Design the swinging lower jaw of a locking C-clamp. It turns on a 6.9 mm rivet, the datum, between frame cheeks 8.3 mm apart. A 5.9 mm rivet 8.3 mm ahead and 36.7 mm below joins it to a handle with cheeks 8.1 mm apart, which drives it with 7.15 kN. At the tip, a pad with ears 9 mm apart rocks on a 4.4 mm rivet 110.6 mm ahead and 6.2 mm below; its 2 mm sole has its outer face 13.3 mm above that rivet and, with the clamp shut, slopes 3.7° down rearward; from there the jaw must stop it at 30° inward and 8° outward. The work presses on the pad with 2 kN. A spring of 1 mm wire hooks in 0.6 mm ahead and 19.2 mm below, pulling 38 N rearward. The fixed jaw's edge passes 9.9 mm from the datum, above and ahead, rising 33° rearward. The jaw swings at least 50°. Work reaches 50 mm in behind the 26.5 mm sole, with upstands of 35 mm. Yearly need: 50,000; no coining press.

The inner corner of the C is the hard-worked place: 2,000 N x 80 mm on a section 7.8 mm thick and about 19 mm deep gives roughly 340 MPa in a straight beam, and the corner's 8 mm inside radius raises that about 1.6 times, to some 550 MPa. Forged 42CrMo4 at 46 HRC yields at about 1,300 MPa, so it carries that more than twice over, and gives the pivot holes a hard bore.

The forging parts in the middle plane with 5° of draft. One side is faced to reach 7.8 mm, which leaves 0.25 mm a side in the frame and 0.15 mm a side in the handle. Both pivot holes are reamed.

The upper edge stays about 8 mm from the main pivot and its rear corner is rounded, so the jaw clears the fixed one as it swings. Between the pivots, at its rear edge, the jaw thins to a 3 mm web with a 4 mm eye, because a small wire hook could not close round the full thickness. The tip has a flank for the pad's inward stop, a square heel for the outward one, and a nose that backs the sole under an overload.

The part in CadQuery (millimetres):

```python
"""Moving jaw. x runs rearward, y up and z across the clamp; the datum, the main rivet's centre, is A, 3 mm below the origin."""

from math import cos, radians, sin, tan
import cadquery as cq

A = (0, -3)
B = (-8.3, -39.7)
SHEET = 2
MOVING_T = 7.8
REACH, PAD_TILT = 110, 3.7  # from A to the middle of the pads
PAD_H = 13.3
PAD = cq.Location((*A, 0), (0, 0, -PAD_TILT)) * cq.Location((-REACH, 0, 0), (0, 0, 180)) * cq.Location((0, 0.04, 0))
PAD_PIVOT = (PAD * cq.Location((0, PAD_H, 0))).toTuple()[0][:2]
SWING_IN, SWING_OUT = 30, 8  # degrees; thick work needs 25 inward, and a pad that fell further outward would land on its toe
TIP_W, HEEL_X, NOSE_GAP = 22.4, 9, 0.2  # the pad turns on its rivet, and the jaw's nose backs its sole under an overload


def flank(x, swing):
    """The height of a jaw's tip above the pad's face, where the sole lies on it at the end of its swing."""
    return PAD_H - (PAD_H - SHEET) / cos(radians(swing)) + x * tan(radians(swing))


TIP = [(TIP_W / 2, flank(TIP_W / 2, SWING_IN), 1.5), (4, flank(4, SWING_IN), 8), (0, SHEET + NOSE_GAP / 2, 8),
       (-HEEL_X, flank(HEEL_X, SWING_OUT), 1.5), (-HEEL_X, 6.5, 1.5), (-TIP_W / 2, 8.7, 2)]
MOVING_TIP = [(*(PAD * cq.Location((-x, y, 0))).toTuple()[0][:2], r) for x, y, r in reversed(TIP)]
DRAFT, EDGE_R, RECESS = 5, 1, 0.8
MOVING_JAW = [*MOVING_TIP, (-102.5, -19, 25), (-99.6, -39.3, 11), (-69, -43, 200), (-38.8, -43, 8), (-32.2, -14.8, 27), (5, 10, 7.5), (8.5, -9, 7), (0, -16, 2), (3.8, -20.5, 4),
              (3.2, -25.3, 4), (-2.6, -28.3, 2), (-1.5, -46.5, 6), (-13, -45.5, 6), (-19.6, -45.2, 6), (-28.3, -63.2, 13), (-70.7, -63.5, 240), (-115.6, -56.4, 15), (-116.3, -20, 35)]
HEEL_RECESS = [(-22.5, -20.3, 2), (-11.3, -29.3, 2), (-12.5, -34.5, 2), (-19, -37.3, 12), (-29.5, -45, 1.8)]
EYE_RECESS = [(-8, -14, 4), (-6.4, -26, 7), (1, -32, 7), (16, -32, 4), (16, -14, 4)]
EYE, EYE_D, EYE_T = (-1.4, -22.6), 4, 3
BORE = {"Main rivet": 7, "Jaw rivet": 6, "Pad rivet": 4.5}
MOVING_HOLES = [(A, BORE["Main rivet"]), (B, BORE["Jaw rivet"]), (EYE, EYE_D), (PAD_PIVOT, BORE["Pad rivet"])]


def outline(corners, z=0):
    """A closed outline at height z from corners (x, y, radius)."""
    sketch = cq.Workplane("XY", origin=(0, 0, z))
    for i, (x, y, r) in enumerate(corners):
        corner = cq.Vector(x, y)
        back = (cq.Vector(*corners[i - 1][:2]) - corner).normalized()
        ahead = (cq.Vector(*corners[(i + 1) % len(corners)][:2]) - corner).normalized()
        half_angle = back.getAngle(ahead) / 2
        start = corner + back * (r / tan(half_angle))
        middle = corner + (back + ahead).normalized() * (r / sin(half_angle) - r)
        end = corner + ahead * (r / tan(half_angle))
        sketch = sketch.lineTo(start.x, start.y) if i else sketch.moveTo(start.x, start.y)
        sketch = sketch.threePointArc((middle.x, middle.y), (end.x, end.y))
    return sketch.close()


def jaw_half(corners, recesses, height):
    """What one die forms of a jaw: drafted from the middle plane, edges rounded, with recesses (corners, height of the floor, radius)."""
    half = outline(corners).extrude(height, taper=DRAFT).faces(">Z").edges().fillet(EDGE_R)
    for recess, floor, radius in recesses:
        boss = outline(recess, height).extrude(floor - height, taper=15).faces("<Z").edges().fillet(radius)
        half = half.cut(boss)
    return half


half = jaw_half(MOVING_JAW, [(HEEL_RECESS, MOVING_T / 2 - RECESS, 0.5), (EYE_RECESS, EYE_T / 2, 2)], MOVING_T / 2)

whole = half.union(half.mirror("XY"))
for centre, d in MOVING_HOLES:
    whole = whole.cut(cq.Workplane("XY").pushPoints([centre]).circle(d / 2).extrude(20, both=True))

result = whole
```
